- Supports and locates a 96-well PCR plate while a roller presses film onto it.
- It lies loose in a pocket of 113.8 x 72.8 mm, 10 mm deep, with 3.2 mm corner radii. Its top should be level with the pocket's rim.
- Datum: the pocket's centre. Wells stand on a 9 mm grid, 12 along and 8 across, and are about 6 mm thick where they enter. The pocket's floor has a 6 mm bore under each; at the middle of each long side four of these are joined in one slot, 33 x 6 mm.
- A finger notch opens the middle of each long wall, 27 mm wide at the rim and 22 mm at the pocket's floor. It goes 7.5 mm deeper than that floor and reaches 4 mm in under the insert, into the slot.
- The roller crosses with up to 170 N, spread over the plate's width.
- Users lift it out by hand from the two long sides, often tilted, and wash it. It must never jam.
- 600 a year.

A plate whose wells hang down needs a hole for each well and firm support between them. The insert is a 10 mm thick piece of 6061 that fills the pocket's depth. The load passes straight down into the floor, so it hardly bends. Only at the two finger notches does its edge hang free, by 7.5 mm. It takes 170 x 7.5 / 72 = 18 N there, which is little for 10 mm of aluminium. Fingers reach under it through the notches, so it needs no grip of its own.

The 96 holes are 6.5 mm, which leaves webs of 2.5 mm. Each is countersunk at 90 degrees to 8.2 mm, so that the wells find their way in; 0.8 mm of flat remains between neighbouring mouths.

Jamming decides the outline. At 113 x 72 mm it has 0.8 mm of play each way. The corners are 3.5 mm, rounder than the pocket's, so they can't bind there. A 0.8 mm chamfer round the lower edge leads it in at a tilt.

It is milled, because the holes and countersinks are plain drilling work, and anodised against washing.

The model, in FreeCAD:

```python
"""Well insert."""

import FreeCAD as App
import Part
from FreeCAD import Vector

CARRIER_L = 119
CARRIER_W = 76
CARRIER_WALL = (2.6, 1.6)
WELL_PITCH, WELL_COLUMNS, WELL_ROWS = 9, 12, 8  # ANSI/SLAS 4 well grid
WELL_INSERT_T, WELL_INSERT_PLAY, WELL_INSERT_R, WELL_INSERT_LEAD, WELL_D, WELL_MOUTH = 10, 0.8, 3.5, 0.8, 6.5, 8.2  # it drops in and lifts out at any tilt

WELLS = [((i - (WELL_COLUMNS - 1) / 2) * WELL_PITCH, (j - (WELL_ROWS - 1) / 2) * WELL_PITCH) for j in range(WELL_ROWS) for i in range(WELL_COLUMNS)]
POCKET_SIZE = (CARRIER_L - 2 * CARRIER_WALL[0], CARRIER_W - 2 * CARRIER_WALL[1])

length = POCKET_SIZE[0] - WELL_INSERT_PLAY
width = POCKET_SIZE[1] - WELL_INSERT_PLAY
body = Part.makeBox(length, width, WELL_INSERT_T, Vector(-length / 2, -width / 2, 0))
body = body.makeFillet(WELL_INSERT_R, [e for e in body.Edges if abs(e.CenterOfMass.z - WELL_INSERT_T / 2) < 1e-3])
body = body.makeChamfer(WELL_INSERT_LEAD, [e for e in body.Edges if abs(e.CenterOfMass.z) < 1e-3])

sink = (WELL_MOUTH - WELL_D) / 2  # 90 degree countersink
well = Part.makeCylinder(WELL_D / 2, WELL_INSERT_T - sink + 1, Vector(0, 0, -1))
well = well.fuse(Part.makeCone(WELL_D / 2, WELL_MOUTH / 2, sink, Vector(0, 0, WELL_INSERT_T - sink))).removeSplitter()
body = body.cut([well.translated(Vector(x, y, 0)) for x, y in WELLS])

result = body
Part.show(result)
```
